Welding spatter falls on a linear slide whose ball screw and rails must stay clean. The cover stays still while the carriage moves beneath it and carries a table above it.

Datum: middle of the slide's underside, x along the travel, in mm.
- End plates, 12 thick, with tops at z 70.5 and outer faces at x ±247.5; M4 threads at x ±241.5, y ±55.
- Between them, 471 apart, nothing supports the cover.
- The carriage's screw heads reach z 67 and the table's underside is at z 75. The table is up to 400 long and passes over the end plates.
- The carriage has lengthwise grooves at y 69 to 77 on both sides, open upward from z 59. The cover may run in them.
- The carriage is 130 long. The slide's side walls, at y 73 to 80 on both sides, end at z 47, and the carriage's sides run above them.
- Someone will lean a hand on it: take 50 N in the middle.
- Hot spatter must not burn through.
- 300 a year.

Hot spatter rules out plastic and bellows, so I use 1.5 mm steel, laser cut, bent and powder coated black. Its top lies at z 70.5 to 72, which leaves 3.5 mm to the screw heads and 3 mm to the table.

A flat sheet would fail: 50 N in the middle bends a 150 x 1.5 mm strip by about 13 mm, onto the carriage. Two edges bent down by 11 mm raise the second moment of area from 42 to about 1,000 mm⁴, and the same hand moves it 0.6 mm. The edges hang in the carriage's grooves, 2 mm above their floor, and so also make a labyrinth against spatter, but only along the carriage's 130 mm.

Elsewhere a slot 14 mm high stays open on each side, from the walls at z 47 to the edges at z 61. The cover stops what falls from above, but spatter that flies in at a slant can reach the rails and the screw. The carriage's sides run in these slots, so no fixed cover can close them: the rail blocks need metal scrapers, and the rails and screw a wipe after each day's welding.

The lips are 469 mm long and fit between the end plates with 1 mm at each end. The top runs on to 495 mm, narrowed to 144, and lies on the end plates under four M4 button head screws, ISO 7380. Their heads are 2.2 mm high and pass 0.8 mm below the table; cap heads, 4 mm high, would strike it.

The part in FreeCAD (millimetres):

```python
"""Stage cover."""

import FreeCAD as App
import Part
from FreeCAD import Vector

BOTH = (-1, 1)
CLEAR = {3: 3.4, 4: 4.5, 5: 5.5, 6: 6.6, 8: 9, 10: 11}  # ISO 273 medium
SKIN = 1.5
STAGE_L = 495
STAGE_H = 72
END_T = 12
BASE_END = STAGE_L / 2 - END_T
END_H = STAGE_H - SKIN
COVER_W, COVER_LIP_Z = 150, 61
COVER_SCREW_Y = 55
COVER_SCREWS = [Vector(a * (STAGE_L - END_T) / 2, b * COVER_SCREW_Y, STAGE_H) for a in BOTH for b in BOTH]


def block(x, y, z):
    """A box between two values on each axis."""
    return Part.makeBox(x[1] - x[0], y[1] - y[0], z[1] - z[0], Vector(x[0], y[0], z[0]))


def about(middle, size):
    return middle - size / 2, middle + size / 2


def holes(shape, points, d, depth):
    """Holes down into a face that looks up."""
    return shape.cut([Part.makeCylinder(d / 2, depth, p - Vector(0, 0, depth)) for p in points])


def rounded(x, y, z, radius):
    """A block with its two top edges along x rounded."""
    body = block(x, y, z)
    middle = (x[0] + x[1]) / 2
    edges = [
        e for e in body.Edges
        if abs(e.CenterOfMass.x - middle) < 1e-4 and abs(e.CenterOfMass.z - z[1]) < 1e-4
    ]
    return body.makeFillet(radius, edges)


def folded(x, width, z, t):
    """Sheet bent square into a channel, open below; the inner radius is one thickness."""
    outer = rounded(x, about(0, width), z, 2 * t)
    inner = rounded(x, about(0, width - 2 * t), (z[0], z[1] - t), t)
    return outer.cut(inner)


cover = folded((1 - BASE_END, BASE_END - 1), COVER_W, (COVER_LIP_Z, STAGE_H), SKIN)
cover = cover.fuse(block(about(0, STAGE_L), about(0, COVER_W - 4 * SKIN), (END_H, STAGE_H))).removeSplitter()
cover = holes(cover, COVER_SCREWS, CLEAR[4], SKIN)

result = cover
Part.show(result)
```
